- Clamps a tubular filter element under an air regulator, leads the cleaned air up, and shields the collected water below from the whirling air. The user unscrews it by hand to change the element.
- All heights are below the ports' axis.
- Above: a socket threaded M12 x 1 from 25 up to 19.5, where three spokes cross it and carry a 6 mm hub on the axis. The face round it, at 25, takes the element's top.
- Element: 19 mm outside, 14 mm bore, 24 mm long; air crosses it inwards.
- Bowl: bore 27.4 mm at 54.5. Water must run down its wall past this part. A drain plunger's tip reaches up to 84.
- Air passage: at least 40 mm² throughout.
- Wet, slightly oily air, 5 to 45 °C.
- 20,000 a year, with the element renewed many times.

The thread is used at every change, so it should be tough and unable to rust: moulded acetal, with thread and ribs formed in two slides.

The M12 neck ends at 21, short of the spokes, so the element is clamped before the thread bottoms. Inside the element a solid post would block the air. I use a cross of four ribs, 13.4 mm across, which also centres the 14 mm bore. The neck's 8.4 mm bore runs on down into the cross to 32. Between the neck's end at 27.5 and that depth, air enters through four gaps of about 67 mm² together; the bore itself passes over 50 mm². Its mouth lies 1.5 mm below the spokes' 6 mm hub, and the ring-shaped gap between the two edges is π x (3 + 4.2) x √(1.2² + 1.5²) = 43 mm². A neck that ran on up to 20.3, 0.8 mm below the hub, would leave only 33 mm², short of the 40 mm² asked. Ending at 21, 4 mm of neck still sits in the socket.

At 49 the cross widens into the baffle, a sloping umbrella 1.8 mm thick and 25 mm across. It sheds drops towards the wall and leaves a 1.2 mm gap for them to run through. Its rim has four notches, and a short 5.5 mm tube hangs below to 66.

The part in build123d (millimetres):

```python
"""Element holder. A threaded tube, a cross of ribs inside the element, and the baffle."""

import math
from build123d import *

DRAFT = 0.6
DIE_DRAFT = 2
ELEMENT_D, ELEMENT_BORE, ELEMENT_Z, ELEMENT_LENGTH = 19, 14, -49, 24
BAFFLE_D, BAFFLE_Z, BAFFLE_T, STUB_D, STUB_Z, NOTCHES = 25, -54.5, 1.8, 5.5, -66, 4
HOLDER_THREAD, HOLDER_TOP_Z, HOLDER_BORE, HOLDER_TUBE_Z, HOLDER_FLOOR_Z, HOLDER_RIB_T = (12, 1), -21, 8.4, -27.5, -32, 2.8  # the neck's top leaves the air room under the spokes' hub
ELEMENT_TOP_Z = ELEMENT_Z + ELEMENT_LENGTH
CUT = Mode.SUBTRACT


def lean(height, angle=DRAFT):
    """What draft takes off a diameter over that height."""
    return 2 * abs(height) * math.tan(math.radians(angle))


def turned(*outline, mode=Mode.ADD, at=Location()):
    """Revolves corners (diameter, z) or (diameter, z, radius) about the z axis of at."""
    with BuildSketch() as section:
        Polygon(*[(d / 2, z) for d, z, *_ in outline], align=None)
        for d, z, radius in (corner for corner in outline if len(corner) == 3):
            fillet(section.vertices().sort_by_distance((d / 2, z, 0))[0], radius)
    return revolve(at * (Plane.XZ * section.sketch), Axis.Z.located(at), mode=mode)


def rod(d, start, end, draft=0, mode=Mode.ADD, at=Location()):
    """A cylinder along the z axis of at, of diameter d at start and narrowing towards end."""
    return turned((0, start), (d, start), (d - lean(end - start, draft), end), (0, end), mode=mode, at=at)


def baffle_notches():
    with BuildPart() as notches:
        with BuildSketch(Plane.XY.offset(BAFFLE_Z)):
            with PolarLocations(BAFFLE_D / 2, NOTCHES, start_angle=45):
                Rectangle(3, 4)
        extrude(amount=ELEMENT_Z - BAFFLE_Z, taper=DIE_DRAFT)
    return notches.part


neck, rib, half, rim_top = HOLDER_THREAD[0], ELEMENT_BORE - 0.6, HOLDER_RIB_T / 2, BAFFLE_Z + BAFFLE_T
with BuildPart() as holder:
    turned((0, HOLDER_TOP_Z), (neck - 1.2, HOLDER_TOP_Z), (neck, HOLDER_TOP_Z - 0.6), (neck, HOLDER_TUBE_Z), (0, HOLDER_TUBE_Z))
    with BuildSketch(Plane.XY.offset(ELEMENT_Z)):
        with PolarLocations(0, 4):
            Polygon((0, -half), (rib / 2, 0.2 - half), (rib / 2, half - 0.2), (0, half), align=None)
    extrude(amount=ELEMENT_TOP_Z - 1 - ELEMENT_Z)
    rod(HOLDER_BORE, HOLDER_TOP_Z, HOLDER_FLOOR_Z, DRAFT, CUT)
    under = ELEMENT_Z - BAFFLE_T
    turned((0, ELEMENT_Z), (ELEMENT_D, ELEMENT_Z), (BAFFLE_D, rim_top), (BAFFLE_D - 0.1, BAFFLE_Z), (BAFFLE_D - 2.4, BAFFLE_Z), (ELEMENT_D - 1.6, under, 1),
           (STUB_D + lean(under - STUB_Z), under, 1), (STUB_D, STUB_Z, 0.5), (STUB_D - 2.4, STUB_Z), (STUB_D - 2.4 - lean(under - STUB_Z), under), (0, under))
    add(baffle_notches(), mode=CUT)

result = holder.part
```
